This wall closes one end of an indoor busway plug-in box and carries the hinge of a 2.5 kg door, whose handle is pulled down with 150 N at up to 399 mm from the hinge; 1,500 are needed a year. Measured from the wall's outer face, the box's centreline and the outer face of its back, it fits in a channel of 1.52 mm steel, 241 mm between its sides, 200 mm high and with 1.5 mm inside bends; the hinge has M4 studs at the centre and 100 mm either side, 172 mm up; and the channel's sides have conduit openings up to 75 mm across, centred 46 mm inboard and 78 mm up, which must stay clear. On site the fitter must be able to open a 44, 50, 63 or 75 mm conduit hole on the centreline, 78 mm up, though the shop has no press tool that shears one ring inside another.

The wall is welded to a steel channel, so it is the same 1.52 mm DC01 sheet, laser-cut and folded.

- **Flanges:** one along each side, 13 mm deep, gives room for spot welds. Left whole, they would cover the edge of the side openings, so an 88 mm circle is cut out of them. One of 77 mm would clear the 75 mm opening itself, but the locknut of its 2 1/2 in conduit is about 87 mm across, so it would overlap the flange by 5 mm and not sit flat. The 88 mm circle stops 0.5 mm short of the wall's inner face.
- **Lower corners:** they are cut away to 3.5 mm up, which clears the channel's bends.
- **Conduit hole:** four concentric rings are cut as 0.4 mm laser slits. The three outer rings hang on three ties each, 3, 2.3 and 1.6 mm wide from the outside in; the 44 mm disc hangs on one tie of 2.5 mm. The ties weaken toward the middle and are staggered, so an inner ring can be knocked out while the outer ones hold. A 1.2 mm hole at each end of a tie makes it break cleanly. On its own, the 44 mm disc is held too weakly: in an open slit only its tie resists, and even at 280 MPa, the highest yield of DC01, that bends at 2.5 × 1.52² / 4 × 280 = 404 N mm, or 18 N at the disc's middle, 22 mm away, so a thumb could open the live box, where the trade asks a knockout to stand 44.5 N. A 1.5 mm steel plate, 120 × 85 mm, therefore backs the rings from inside. It is asked of the box's designer, with two M4 screws and nuts, for which the wall has 4.5 mm holes 50 mm either side of the centre, clear of the largest locknut. Held there, the plate takes 44.5 N at its middle with 44.5 × 100 / 4 / (85 × 1.5² / 6) = 35 MPa. The fitter takes it off to open a hole and puts the screws back to fill theirs.
- **Hinge:** three 4.5 mm holes take the M4 studs.

CAD program (CadQuery, mm):

```python
"""Load end wall."""

import math

import cadquery as cq

SHEET = 1.52
SIDES = (1, -1)
LENGTH, WIDTH, DEPTH, FLANGE = 490, 244, 200, 13
INSIDE = WIDTH / 2 - SHEET
KNOCKOUT_X, KNOCKOUT_Z, KNOCKOUTS = 444, 78, (75, 63, 50, 44)  # trade conduit 2 1/2, 2, 1 1/2 and 1 1/4 in
LOCKNUT = 87  # across, for 2 1/2 in conduit
PLATE_SCREWS = (-50, 50)  # they hold the plate that backs the rings from inside
SLIT, SLIT_END = 0.4, 1.2  # no punch here shears one ring inside another: they are hairline cuts, under 0.3 once painted
TIES = [(3, 3), (3, 2.3), (3, 1.6), (1, 2.5)]  # number and width for each ring: staggered, and weaker toward the middle
HINGE_PIN = 4
HINGE_PLAY = 0.2
HINGE_STUDS = (-100, 0, 100)
HINGE_EDGE = 10
HINGE = (LENGTH + SHEET + (HINGE_PIN + HINGE_PLAY) / 2, 182)


def bent(length, width, height, r):
    """A block against the YZ plane, standing on z = SHEET, with its two upright edges there rounded."""
    return (
        cq.Workplane("XY", origin=(-length / 2, 0, SHEET))
        .box(length, width, height, centered=(True, True, False))
        .edges("|Z and >X")
        .fillet(r)
    )


def knockout(body, plane, at):
    """Each slit runs between two small holes, which neck its ties so that they break cleanly."""
    for n, (d, (ties, width)) in enumerate(zip(KNOCKOUTS, TIES)):
        radius, start = (d - SLIT) / 2, 45 + 60 * n
        gaps = (
            cq.Workplane(plane)
            .center(*at)
            .polarArray(radius, start, 360, ties)
            .rect(2 * SLIT_END, width + SLIT_END)
            .extrude(2 * SHEET, both=True)
        )
        slits = (
            cq.Workplane(plane)
            .center(*at)
            .circle(d / 2)
            .circle(d / 2 - SLIT)
            .extrude(2 * SHEET, both=True)
            .cut(gaps)
        )
        body = body.cut(slits)

        half = (width + SLIT_END) / 2
        turn = math.degrees(math.atan2(half, radius))
        for s in SIDES:
            ends = (
                cq.Workplane(plane)
                .center(*at)
                .polarArray(math.hypot(radius, half), start + s * turn, 360, ties)
                .circle(SLIT_END / 2)
                .extrude(2 * SHEET, both=True)
            )
            body = body.cut(ends)
    return body


# The inside radius of the bends is one thickness
wall = bent(FLANGE, 2 * INSIDE, DEPTH - SHEET, 2 * SHEET).cut(
    bent(FLANGE, 2 * (INSIDE - SHEET), DEPTH - SHEET, SHEET).translate((-SHEET, 0, 0))
)

corners = (
    cq.Workplane("XY")
    .pushPoints([(-FLANGE / 2, s * (INSIDE - 2.5)) for s in SIDES])
    .rect(FLANGE, 5)
    .extrude(3.5)
)
wall = wall.cut(corners)

clearance = (
    cq.Workplane("XZ")
    .center(KNOCKOUT_X - LENGTH, KNOCKOUT_Z)
    .circle(LOCKNUT / 2 + 0.5)
    .extrude(LENGTH, both=True)
)
wall = wall.cut(clearance)

wall = knockout(wall, "YZ", (0, KNOCKOUT_Z))

studs = (
    cq.Workplane("YZ")
    .pushPoints([(y, HINGE[1] - HINGE_EDGE) for y in HINGE_STUDS])
    .circle(4.5 / 2)
    .extrude(LENGTH, both=True)
)
wall = wall.cut(studs)

plate_screws = (
    cq.Workplane("YZ")
    .pushPoints([(y, KNOCKOUT_Z) for y in PLATE_SCREWS])
    .circle(4.5 / 2)
    .extrude(LENGTH, both=True)
)
wall = wall.cut(plate_screws)

result = wall
```
